Between the copper and the iron of a servo motor's stator there has to be insulation for a 560 V link, one piece to each of twelve slots, or 36,000 a year. The slot runs 170 mm through the stack. Across, it is a trapezoid 17.9 mm high, 8.3 mm wide at the top and 17.8 mm at the floor, with 0.5 mm corner radii; a 3 mm mouth opens in the middle of the top. After winding, a strip 7.5 mm wide and 0.5 mm thick is pushed in behind the mouth. Wire to iron must be at least 2.5 mm apart along any surface, at the mouth and at both ends. The winding reaches about 115 °C and is soaked in resin; every bit of slot area is wanted for copper.

The liner is cut from PET laminate 0.25 mm thick and folded to the slot. A moulded liner would need walls several times as thick, at the expense of copper.

It follows the floor and both flanks, then turns in under the tooth tips as two lips that stop at the edges of the mouth. The needle's way stays open, and the closing strip laps each lip by (7.5 − 3) / 2 = 2.25 mm. From wire to iron the path is then 0.5 mm round the strip's edge, 2.25 mm along the lap and 0.25 mm over the lip's edge: 3 mm in all.

At the ends the liner stands 3 mm out of the stack, which gives the same distance there and makes it 176 mm long. The outer face lies on the iron everywhere, so heat has no air gap to cross.

The part in FreeCAD (millimetres):

```python
"""Slot liner."""

import math
import FreeCAD as App
import Part
from FreeCAD import Vector

TEETH = 12
SHEET, SHEETS = 0.5, 340  # stator and rotor are stacked to length, within one sheet; the bonding varnish is left out
STACK_L = SHEET * SHEETS
TOOTH_W, TOOTH_TIP, YOKE, SLOT_MOUTH, SLOT_R = 11, 36.5, 55, 3, 0.5
LINER_T, LINER_OUT = 0.25, 3
HALF_TOOTH = 180 / TEETH


def tan(angle):
    return math.tan(math.radians(angle))


def turn(point, angle):
    """A corner (x, y, radius) turned about the origin."""
    c, s = math.cos(math.radians(angle)), math.sin(math.radians(angle))
    return (point[0] * c - point[1] * s, point[0] * s + point[1] * c, *point[2:])


def mirrored(corners, i, j):
    return [(i * x, j * y, *rest) for x, y, *rest in corners]


def blend(before, corner, after, radius):
    """Start, middle and end of the arc that rounds a corner."""
    a, b = (before - corner).normalize(), (after - corner).normalize()
    half = a.getAngle(b) / 2
    reach = radius / math.tan(half)
    return corner + a * reach, corner + (a + b).normalize() * (radius * (1 / math.sin(half) - 1)), corner + b * reach


def outline(corners):
    """A face through corners (x, y), or (x, y, radius) where they are rounded."""
    points = [Vector(c[0], c[1], 0) for c in corners]
    arcs = [blend(points[k - 1], points[k], points[(k + 1) % len(points)], c[2]) if len(c) > 2 else (points[k],) for k, c in enumerate(corners)]
    edges = []
    for last, arc in zip(arcs[-1:] + arcs, arcs):
        edges.append(Part.LineSegment(last[-1], arc[0]).toShape())
        if len(arc) > 1:
            edges.append(Part.Arc(*arc).toShape())
    return Part.Face(Part.Wire(edges))


SLOT_TOP, SLOT_FLOOR = (turn((u, TOOTH_W / 2), -HALF_TOOTH)[0] for u in (TOOTH_TIP, YOKE))


def on_flank(x, inset=0):
    """The point of a slot's wall at x along the slot, or inset from the wall."""
    return x, (TOOTH_W / 2 + inset) / math.cos(math.radians(HALF_TOOTH)) - x * tan(HALF_TOOTH)


def liner_face(inset):
    """The liner's way round a slot, inset from the iron. Its lips lie under the tooth tips, right up to the slot's mouth."""
    side = [(SLOT_TOP + inset, -SLOT_MOUTH / 2), (*on_flank(SLOT_TOP + inset, inset), SLOT_R - inset), (*on_flank(SLOT_FLOOR - inset, inset), SLOT_R - inset)]
    return side + mirrored(side, 1, -1)[::-1]


liner = outline(liner_face(0) + liner_face(LINER_T)[::-1]).extrude(Vector(0, 0, STACK_L + 2 * LINER_OUT))

result = liner
Part.show(result)
```
